A toy crab's right front leg wears a claw. It is only for show, grips nothing, and swings with the leg at 42 steps a minute. The datum is the axis of the button that holds it, on the leg's front face.

- Button: a split stem of about 7 mm, under a neck 10 mm and a head 12 mm across.
- The leg is 10 mm wide and already covered by a 0.5 mm skin.
- The leg's next hole, 7.2 mm, lies 10 mm further down and is free; the skin has a 7.5 mm hole there.
- The claw must not turn about its button.
- It should stand out in front of the leg and read as a pair of pincers from the front and above.
- Children handle it and bend it: no sharp tips, no cracking.
- A left claw is needed as well, and tooling money is short.
- Our sheet-cutting dies cannot score.
- 50,000 a year.

Sheet is the cheap way to a right and a left claw, since one die cuts both and the blank is simply turned over. I use clear polypropylene, 0.5 mm thick, because it bends often without cracking. The flat blank measures about 85 x 95 mm.

As the die cannot score, six straight creases are folded hot, with an inside radius of 0.5 mm. The first turns the arm forward by 69 degrees, away from the leg. The next two set thumb and finger against each other, and a flap along each gives the flat pincers depth and stiffness.

The root has a 7.5 mm hole for the button. Below it a tab 6.2 mm wide is folded back by 90 degrees and reaches about 4.5 mm into the leg's next hole. Button and tab together stop the claw from turning, with no further piece. The pincers' tips are rounded to 1 mm.

CAD program (build123d, mm):

```python
"""Right claw. The origin is on the button's axis at the back of the root, which rests on the skin: 0.5 mm in front of the leg's face. z points forward, y up along the leg."""

import math
from build123d import *

PITCH = 10                       # hole to hole
HOLE = 7.2
SKIN, CREASE, K_FACTOR = 0.5, 0.5, 0.38
SKIN_HOLE = HOLE + 0.3
KEY_W, KEY_END = 6.2, 15                     # the claw's tab, which goes through the cover into the leg's next hole
CLAW_KEY = [(KEY_W / 2, -KEY_END, 1.5), (KEY_W / 2, -9, 0.4), (10, -9, 6.4)]
CLAW_BLANK = [(-10, 9.5, 9), *[(-x, y, r) for x, y, r in reversed(CLAW_KEY)], *CLAW_KEY, (10, 2, 3), (21, 18, 25), (32, 23.5, 2), (35.5, 28, 1.5), (39, 21.5, 3), (48.5, 12, 3), (67.5, 10.5, 5),
              (75, 29, 40), (72.7, 69.5, 1), (59.5, 56, 20), (44.5, 43, 1.5), (45.2, 81.5, 1), (33, 71, 30), (11, 55, 30), (4.5, 43, 4), (12.5, 31.5, 2), (16.5, 29.5, 1.2), (8, 20, 20), (2, 9.5, 2)]
CLAW_CREASES = {
    "arm": ("root", (10, 1), (1.5, 8.5)),
    "thumb": ("arm", (34, 25), (14.5, 28)),
    "finger": ("thumb", (36, 26.5), (45, 45.5)),
    "thumb flap": ("thumb", (44.8, 80), (15.5, 30)),
    "finger flap": ("finger", (49, 12.5), (72.3, 67.5)),
    "key": ("root", (-KEY_W / 2, -PITCH), (KEY_W / 2, -PITCH)),
}
CLAW_FOLDS = {1: (69, 46, -75, 62, 93, -90), -1: (34, 64, -62, 60, 92, -90)}


def outline(corners):
    """A face through corners (x, y, radius)."""
    ring = list(corners)
    if sum(a[0] * b[1] - a[1] * b[0] for a, b in zip(ring, ring[1:] + ring[:1])) < 0:
        ring.reverse()
    points, ends, edges = [Vector(x, y) for x, y, _ in ring], [], []
    for k, (at, (*_, radius)) in enumerate(zip(points, ring)):
        back, on = (points[k - 1] - at).normalized(), (points[(k + 1) % len(ring)] - at).normalized()
        setback = radius / math.tan(math.radians(back.get_angle(on)) / 2)
        ends.append((at + back * setback, at + on * setback))
        if k:
            edges.append(Edge.make_line(ends[k - 1][1], ends[k][0]))
        if radius:
            edges.append(Edge.make_tangent_arc(ends[k][0], -back, ends[k][1]))
    return Face(Wire([*edges, Edge.make_line(ends[-1][1], ends[0][0])]))


def bearing(a, b):
    return math.degrees(math.atan2(b.Y - a.Y, b.X - a.X))


def allowance(angle, thick, radius):
    return math.radians(abs(angle)) * (radius + K_FACTOR * thick)


def crease_axis(start, end, angle, thick, radius):
    """The axis that a flap turns about, and the way across the crease to the flap."""
    along = (Vector(end) - Vector(start)).normalized()
    across = along.rotate(Axis.Z, -90)
    centre = Vector(start) - across * allowance(angle, thick, radius) / 2 + Vector(0, 0, thick + radius if angle > 0 else -radius)
    return Axis(centre, along * -math.copysign(1, angle)), across


def panel_places(creases, thick=SKIN, radius=CREASE):
    """Where each panel of a blank comes to lie; the one that no crease moves stays flat."""
    places = {next(iter(creases.values()))[0]: Location()}
    for name, (parent, start, end, angle) in creases.items():
        axis, across = crease_axis(start, end, angle, thick, radius)
        turn = Location(axis.position) * Location((0, 0, 0), axis.direction, abs(angle)) * Location(-axis.position)
        places[name] = places[parent] * turn * Location(-across * allowance(angle, thick, radius))
    return places


def crease_band(blank, start, end, angle, thick=SKIN, radius=CREASE):
    """The strip of a blank that a crease bends, from edge to edge."""
    a, b = Vector(start), Vector(end)
    band = Pos((a + b) / 2) * Rot(0, 0, bearing(a, b)) * Face.make_rect((b - a).length + 2 * PITCH, allowance(angle, thick, radius))
    return (blank.face() & band).faces().sort_by_distance((a + b) / 2)[0]


def pierced(corners, holes):
    with BuildSketch() as blank:
        add(outline(corners))
        with Locations(*holes):
            Circle(SKIN_HOLE / 2, mode=Mode.SUBTRACT)
    return blank.sketch


def flipped(corners):
    return [(-x, *rest) for x, *rest in reversed(corners)]


def handed(start, end, side):
    """A crease of the right side as it lies on that side."""
    return (start, end) if side > 0 else flipped([start, end])


def claw_blank(side):
    return CLAW_BLANK if side > 0 else flipped(CLAW_BLANK)


def claw_creases(side):
    return {name: (parent, *handed(start, end, side), angle) for (name, (parent, start, end)), angle in zip(CLAW_CREASES.items(), CLAW_FOLDS[side])}


blank = pierced(claw_blank(1), [(0, 0)])
creases = claw_creases(1)
thick = SKIN
radius = CREASE

places = panel_places(creases, thick, radius)
panels = blank.face().cut(*[crease_band(blank, *crease[1:], thick, radius) for crease in creases.values()]).faces()
flats, bends = {}, []
for name, (parent, start, end, angle) in creases.items():
    axis, across = crease_axis(start, end, angle, thick, radius)
    middle, half = (Vector(start) + Vector(end)) / 2, across * allowance(angle, thick, radius) / 2
    flats[parent], flats[name] = panels.sort_by_distance(middle - half)[0], panels.sort_by_distance(middle + half)[0]
    root = flats[parent].edges().sort_by_distance(middle - half)[0]
    bends.append(places[parent] * Solid.revolve(Face.extrude(root, (0, 0, thick)), abs(angle), axis))
with BuildPart() as sheet:
    add([places[name] * Solid.extrude(flat, (0, 0, thick)) for name, flat in flats.items()] + bends)

result = sheet.part
```
